Inside a hand-tightened leg clamp, a stainless 304 strap 13 mm wide and 1.5 mm thick loops round a 36 mm leg, and its two ends must be joined to an M8 bolt, also of stainless 304, that tightens it. Measured from the leg's axis, the straight ends converge outward at 24 degrees each to the bolt's line, and their inner faces are 17.6 mm apart at 25 mm and stop at 28.4 mm. The bolt comes in from outside along that line, reaches to 20 mm from the axis, and pulls with up to 2.5 kN. Nothing may touch the leg. The clamp works in mud and brackish water and is undone many times a day; 12,000 joints a year are needed.

The strap's ends form a taper, so the part is a wedge that fills it. It is 22 mm wide toward the leg and 13 mm at the outside. The bolt pulls it toward the narrow end, but nothing backs the strap's ends, which would spread and let it through, so the welds carry the whole pull. Each end takes 2500 / (2 × cos 24°) = 1370 N. A 1.5 mm fillet across the strap at both the inner and the outer edge of the block has a throat of 1.06 mm in the square outer corner and 0.82 mm in the inner one, which opens to 114°. This gives 13 × (1.06 + 0.82) = 24.4 mm² at each end. That is 56 MPa, against about 120 MPa at which 304 yields in shear.

It is 10 mm thick, from 20 to 30 mm from the axis, and stays about 2 mm clear of the leg. That gives eight turns of M8 thread, more than a standard 6.8 mm nut. Its height is the strap's 13 mm, which leaves 2.5 mm of metal above and below the thread.

Stainless 304 matches the strap for welding. Against the stainless bolt it can gall and seize, so the thread must be greased at assembly, and again when mud or water has washed it out. The block is sawn from flat bar at the slant of the strap's ends. It is drilled and tapped only after it is welded in, so that the heat cannot distort the thread.

The model, in OpenSCAD:

```openscad
// Draw block. The M8 bolt draws it, and so the strap (BAND), toward +x. The leg's axis is z.

$fn = 96;

BAND_W = 13;
BAND_R = 18.2;
BAND_ANGLE = 24;
DRAW_X = 25;
DRAW_T = 10;
DRAW_W = 2 * (BAND_R - DRAW_X * sin(BAND_ANGLE)) / cos(BAND_ANGLE);

x0 = DRAW_X - DRAW_T / 2;
x1 = DRAW_X + DRAW_T / 2;
taper = DRAW_T / 2 * tan(BAND_ANGLE);
y0 = DRAW_W / 2 + taper;
y1 = DRAW_W / 2 - taper;

eps = 0.01;

module block() {
    difference() {
        linear_extrude(height = BAND_W, center = true)
            polygon([[x0, -y0], [x1, -y1], [x1, y1], [x0, y0]]);

        translate([x0 - eps, 0, 0])
            rotate([0, 90, 0])
                cylinder(d = 8, h = DRAW_T + 2 * eps); // M8
    }
}

block();
```
